This is the base of a desk display with two prosthetic hands on posts. Datum: middle of the underside, x to the side, y to the rear.

- A dust cover, 300 × 150 mm outside with 2.5 mm walls, sits on it and ends flush.
- Posts of 54 mm diameter stand at x = ±70. Each has two M4 threads, 11 mm deep, at y = ±21.5; the left pair is turned 5°. Leads with 7.6 mm wide plugs come down each post's middle.
- Inside go a controller board, 80 × 44 mm with ears 112 × 22 mm, centred at y = 51, and a 60 × 50 × 9.5 mm battery. The plugs at the board's front edge need finger room. Four screws hold the board by its ears, at x = ±52, y = 44 and 58.
- A 2 mm sheet, 179 × 143.5 mm, closes the underside flush. Six wood screws hold it, at x = ±80, y = 63 and -58, and at x = ±54, y = 24. The board's jack faces the rear.
- A rear panel shuts the bay round the jack. Its 1.8 mm side walls stand between board and bay, and a 6 × 3.6 mm tab on each side lies behind the board's ear.
- A 50 N knock can land 186 mm above the top.
- At most 600 g; 50 a year.

Mass decides the material. The finished shape is about 600 cm³: 1.6 kg in aluminium, about 0.45 kg in MDF. MDF also routes and paints well at 50 a year without tooling.

The MDF is 18 mm thick. A 12.5 mm bay takes the 2 mm sheet and the 9.5 mm battery with 1 mm to spare, and leaves 5.5 mm of top. Over the board's plugs it deepens to 14.5 mm for fingers.

A 3 × 3 mm rebate runs round the top, so the cover's 2.5 mm wall has 0.5 mm of play inside and ends flush outside.

Under the posts run only the sheet's recess and a 24 mm wide lead channel, with a 20 mm hole up into each post. The M4 screws therefore pass 16 mm of solid MDF. The knock gives 50 × 186 = 9.3 N m, or about 190 N on the far screw, 48.5 mm from the post's edge. All pockets have R6 corners for the router.

CAD program (build123d, mm):

```python
"""Plinth."""

from build123d import *

LOW = (Align.CENTER, Align.CENTER, Align.MIN)
POCKET_PLAY = 0.2  # a side, between board and rear panel and between panel and bay
M4 = 4
M4_CLEAR = 4.5
M4_SINK = 9
WOOD_PILOT = 2
PLINTH_L, PLINTH_W, PLINTH_H, REBATE = 300, 150, 18, 3
STAND_X = (-70, 70)
STAND_SCREWS = [(0, -21.5), (0, 21.5)]
COVER_L = 180
COVER_Y = -69
COVER_T = 2
COVER_SCREWS = [(side * x, y) for side in (-1, 1) for x, y in ((80, 63), (54, 24), (80, -58))]
CHANNEL_L, CHANNEL_W, BAY_Y, BAY_H, LEAD_HOLE, PILOT_TOP, ROUTER_R = 168, 24, -64, 12.5, 20, 15, 6
PLUG_ROOM = (10, 44, 14.5)  # y0, y1, depth
BOARD_W = 80
BOARD_T = 1.6
BOARD_AT = (0, 51, 5)
BOARD_EARS = (112, 22)
BOARD_SCREWS = [(x, y) for x in (-52, 52) for y in (-7, 7)]
PANEL_T, PANEL_TAB = 1.8, (6, 4)
POSES = [(5, 0, 35), (0, 11, 38)]  # wrist, fingers and thumb of the bare and of the gloved hand
BOARD_PILOTS = [(BOARD_AT[0] + x, BOARD_AT[1] + y) for x, y in BOARD_SCREWS]
STAND_HOLES = [(x + spot.X, spot.Y) for x, pose in zip(STAND_X, POSES) for spot in (Vector(screw).rotate(Axis.Z, pose[0]) for screw in STAND_SCREWS)]
REAR = PLINTH_W / 2 + ROUTER_R + 1
BAY_X = BOARD_W / 2 + PANEL_T + 2 * POCKET_PLAY
EAR_Y = BOARD_AT[1] + BOARD_EARS[1] / 2
PLINTH_POCKETS = {  # half length, y0, y1, depth
    "cover recess": (COVER_L / 2, COVER_Y, REAR, COVER_T),
    "board ledges": (BOARD_EARS[0] / 2 + 2, BOARD_AT[1] - BOARD_EARS[1] / 2 - 2, EAR_Y + PANEL_TAB[1], BOARD_AT[2] + BOARD_T),
    "bay": (BAY_X, BAY_Y, REAR, BAY_H),
    "finger room at the plugs": (BAY_X, *PLUG_ROOM),
    "lead channel": (CHANNEL_L / 2, -CHANNEL_W / 2, CHANNEL_W / 2, BAY_H),
}


def bore(on, d, z0, z1, mode=Mode.SUBTRACT):
    """A round hole, or a boss, along a plane's normal."""
    with Locations(on.offset(min(z0, z1))):
        Cylinder(d / 2, abs(z1 - z0), align=LOW, mode=mode)


def sink(on, d, small, slope=0.5):
    """A 90 degree countersink or lead-in under a plane, or with a flatter slope a drill's point."""
    with Locations(on.offset((small - d) * slope)):
        Cone(small / 2, d / 2, (d - small) * slope, align=LOW, mode=Mode.SUBTRACT)


def rounded_outline(on, x0, x1, y0, y1, radii):
    """A rectangle with a radius of its own at each corner."""
    with BuildSketch(on) as outline:
        corners = [(x0, y0), (x1, y0), (x1, y1), (x0, y1)]
        Polygon(*corners, align=None)
        for corner, radius in zip(corners, radii):
            if radius:
                fillet(outline.vertices().sort_by_distance((*corner, 0))[0], radius)
    return outline.sketch


with BuildPart() as plinth:
    Box(PLINTH_L, PLINTH_W, PLINTH_H - REBATE, align=LOW)
    Box(PLINTH_L - 2 * REBATE, PLINTH_W - 2 * REBATE, PLINTH_H, align=LOW)
    for half, y0, y1, depth in PLINTH_POCKETS.values():
        extrude(rounded_outline(Plane.XY, -half, half, y0, y1, [ROUTER_R] * 4), depth, mode=Mode.SUBTRACT)
    for x in STAND_X:
        bore(Plane((x, 0, 0)), LEAD_HOLE, 0, PLINTH_H)
    for x, y in STAND_HOLES:
        seat = Plane((x, y, COVER_T), z_dir=(0, 0, -1))
        bore(seat, M4_CLEAR, -PLINTH_H, 0)
        sink(seat, M4_SINK, M4)
    for x, y in COVER_SCREWS + BOARD_PILOTS:
        bore(Plane((x, y, 0)), WOOD_PILOT, 0, PILOT_TOP)

result = plinth.part
```
